Two carbon rails run under the drone's lower deck and carry batteries and landing gear. Each is held at three places. At each place two identical pieces, one above the rail and one below, grip it and set its height. Please design that piece.

Take the rail's axis as datum. The rail is 30 mm outside with a 2 mm wall, which must not be crushed. The deck's underside is 20 mm above the axis. At the middle places a crossbeam lies 20 mm below, with flanges that leave 44 mm along the rail. Deck and beam have 5.5 mm holes 21 mm either side of the axis. A 4 mm pin, 40 mm long, stands upright through the rail at the middle places.

A 2 g landing puts up to 1.5 kN between rail and deck. Damp and ash. We use 480 pieces a year.

One shape has to serve above and below, so it is a symmetrical half block with a half-round seat. It is milled from flat aluminium bar, and its holes are drilled in a jig. Bare aluminium corrodes against carbon in the damp, so the block is anodised after drilling.

The block reaches 20 mm from the rail's axis and so fills the height to deck or beam. Its joint face stops 0.5 mm short of the axis. Two halves therefore leave a 1 mm gap, and the bolts squeeze the rail before the blocks meet. They are tightened to only 2 N m to spare the tube.

M5 bolts go through 5.5 mm holes at ±21 mm. That leaves 3.25 mm of metal on both sides of each hole in a width of 54 mm. At 1.5 kN each bolt carries 750 N. Over the rail the block is 5 mm thick. Its 12 mm length passes easily between the beam's flanges. Every piece has the 4 mm pin hole, so any piece fits any place. The pin is as long as deck and beam are apart, 40 mm, and as bought it may be 0.5 mm longer. It would then stand between them and take squeeze off the rail, so it is ground to 39 mm before it is driven in. That leaves it 1 mm of room.

CAD program (FreeCAD, mm):

```python
"""Rail clamp."""

import FreeCAD as App
import Part
from FreeCAD import Vector

CLEAR = {3: 3.4, 4: 4.5, 5: 5.5}  # clearance holes
TUBE_D = 30
COLLAR_PIN = (4, 39)  # diameter and length of the spring pin that sets each rail in its middle clamp; bought 40 long and ground to clear deck and beam
CLAMP_W, CLAMP_T, CLAMP_H, CLAMP_GAP, CLAMP_BOLT = 54, 12, 20, 0.5, 21
Y = Vector(0, 1, 0)
Z = Vector(0, 0, 1)


def rod(at, way, length, d):
    return Part.makeCylinder(d / 2, length, Vector(*at), way)


def clamp_outline():
    x, z, c = CLAMP_W / 2, -CLAMP_T / 2, 1
    points = [
        Vector(-x, CLAMP_GAP, z),
        Vector(x, CLAMP_GAP, z),
        Vector(x, CLAMP_H - c, z),
        Vector(x - c, CLAMP_H, z),
        Vector(-x + c, CLAMP_H, z),
        Vector(-x, CLAMP_H - c, z),
    ]
    return Part.Face(Part.makePolygon(points + points[:1]))


def make_rail_clamp():
    """One half; two of them squeeze the rail. Their bolts take 2 N m, which the tube bears. The rail's axis is z; y points from it to the deck or beam."""
    part = clamp_outline().extrude(Z * CLAMP_T)
    part = part.cut(rod((0, 0, -CLAMP_T), Z, 2 * CLAMP_T, TUBE_D))
    for s in (-1, 1):
        part = part.cut(rod((s * CLAMP_BOLT, 0, 0), Y, CLAMP_H, CLEAR[5]))
    return part.cut(rod((0, 0, 0), Y, CLAMP_H, COLLAR_PIN[0]))


result = make_rail_clamp()
Part.show(result)
```
